Two M6 screws must find a firm thread inside the end of a steel tube, 25 mm outside with 2 mm walls, that forms a serving robot's forearm. They come from above through the tray's carrier and spacers, pass 6.6 mm holes 14 and 94 mm from the tube's open end, and reach 16 mm below the tube's top. The tube is straight for 144 mm from that end. When a guest leans on the robot, the rear screw is pulled upward with up to 320 N. The screws are undone for repairs, and the tube must not be crushed when they are tightened.

Threads cut in a 2 mm wall would give an M6 screw only two turns, which repeated repairs would soon strip. A solid bar inside the tube gives it about 14 mm of thread instead, and backs the wall while the screw is tightened.

I turn it from aluminium 6061-T6 to 20.9 mm, which leaves 0.05 mm all round in the 21 mm bore for adhesive. The ends have 0.5 mm chamfers so that it slides in cleanly.

One plug of 100 mm serves both screws: the 80 mm between the threads is fixed in the part, and only one piece has to be lined up. It runs 10 mm past each hole, ends 4 mm inside the tube's mouth and stays in the straight length. Both threads go right through, so it fits either way up.

The model, in FreeCAD:

```python
"""Wrist plug. Drawn upright about its middle; in the forearm it lies along the tube, with y up."""

import FreeCAD as App
import Part
from FreeCAD import Vector

FRONT = Vector(0, -1, 0)
TUBE_D = 25
TUBE_WALL = 2
WRIST_PITCH = 80
PLUG_END = 10
PLUG_D = TUBE_D - 2 * TUBE_WALL - 0.1

pitch = WRIST_PITCH
thread = 6

length = pitch + 2 * PLUG_END
plug = Part.makeCylinder(PLUG_D / 2, length, Vector(0, 0, -length / 2))
plug = plug.makeChamfer(0.5, [e for e in plug.Edges if isinstance(e.Curve, Part.Circle)])
holes = [
    Part.makeCylinder(thread / 2, 2 * TUBE_D, Vector(0, TUBE_D, z), FRONT)
    for z in (-pitch / 2, pitch / 2)
]
plug = plug.cut(holes)

result = plug
Part.show(result)
```
